- The finger pull of a small sprung catch under a period-style tabletop.
- Datum: the knob's axis, where it meets the outer face of a thumb plate.
- The plate is 1.5 mm thick. Round the axis its edge is a 12 mm radius.
- The plate's hole is 7.3 mm wide and runs up to 8.15 mm from the axis. The knob must cover it and clamp the plate.
- Behind the plate is a brass post, tapped M4, 10 mm deep, starting 0.2 mm below the plate's outer face.
- A finger pulls it sideways with up to 15 N.
- 120 a year.

Everything here is round about one axis, so the knob is turned from free-cutting brass bar: thread first, then the shape behind the rose, and parted off at the crown. It is tumbled and blackened.

The rose is 17 mm across. Its 8.5 mm radius just covers the hole's far end at 8.15 mm and stays inside the plate's edge. Its flat underside does the clamping.

The M4 stud is 8 mm long and goes 7.8 mm into the post, so it can't bottom in the 10 mm thread. A relief, 3 mm across and 1.5 mm long, lets the rose seat fully.

Above the rose, a 7 mm neck swells to a 10 mm head, so a fingertip can hook behind it. The whole stands 13 mm from the plate.

CAD program (OpenSCAD, mm):

```openscad
// Knob. z = 0 is the underside of its rose, which clamps the thumb plate on the post.

$fn = 96;

KNOB = [[8.5, 0], [8.5, 1, 0.6], [3.5, 3.5, 3], [3.5, 7, 2], [5, 8.5, 2], [5, 13, 3.5], [0, 13]];  // heights
KNOB_THREAD = 4;
KNOB_THREAD_L = 8;
RELIEF_D = 3;
RELIEF_W = 1.5;

function xy(corner) = [corner[0], corner[1]];
function unit(v) = v / norm(v);

// Arc of radius r at a corner, between the directions before and after it.
function arc(point, before, after, r) =
    let (
        turn = atan2(cross(before, after), before * after),
        side = sign(turn),
        heading = atan2(before[1], before[0]),
        setback = r * tan(abs(turn) / 2),
        start = point - before * setback,
        center = start + side * r * [-before[1], before[0]],
        steps = ceil($fn * abs(turn) / 360)
    )
    [for (k = [0 : steps])
        let (a = heading + turn * k / steps)
        center + side * r * [sin(a), -cos(a)]];

// Straight lines between the corners, rounded where a corner has a radius.
module outline(corners) {
    polygon([
        for (i = [0 : len(corners) - 1])
            let (point = xy(corners[i]))
            each len(corners[i]) == 2
                ? [point]
                : arc(point,
                      unit(point - xy(corners[i - 1])),
                      unit(xy(corners[i + 1]) - point),
                      corners[i][2])
    ]);
}

KNOB_STUD = [
    [RELIEF_D / 2, -KNOB_THREAD_L],
    [KNOB_THREAD / 2, (KNOB_THREAD - RELIEF_D) / 2 - KNOB_THREAD_L],
    [KNOB_THREAD / 2, -RELIEF_W],
    [RELIEF_D / 2, -RELIEF_W],
    [RELIEF_D / 2, 0]
];

module knob() {
    rotate_extrude()
        outline(concat([[0, -KNOB_THREAD_L]], KNOB_STUD, KNOB));
}

knob();
```
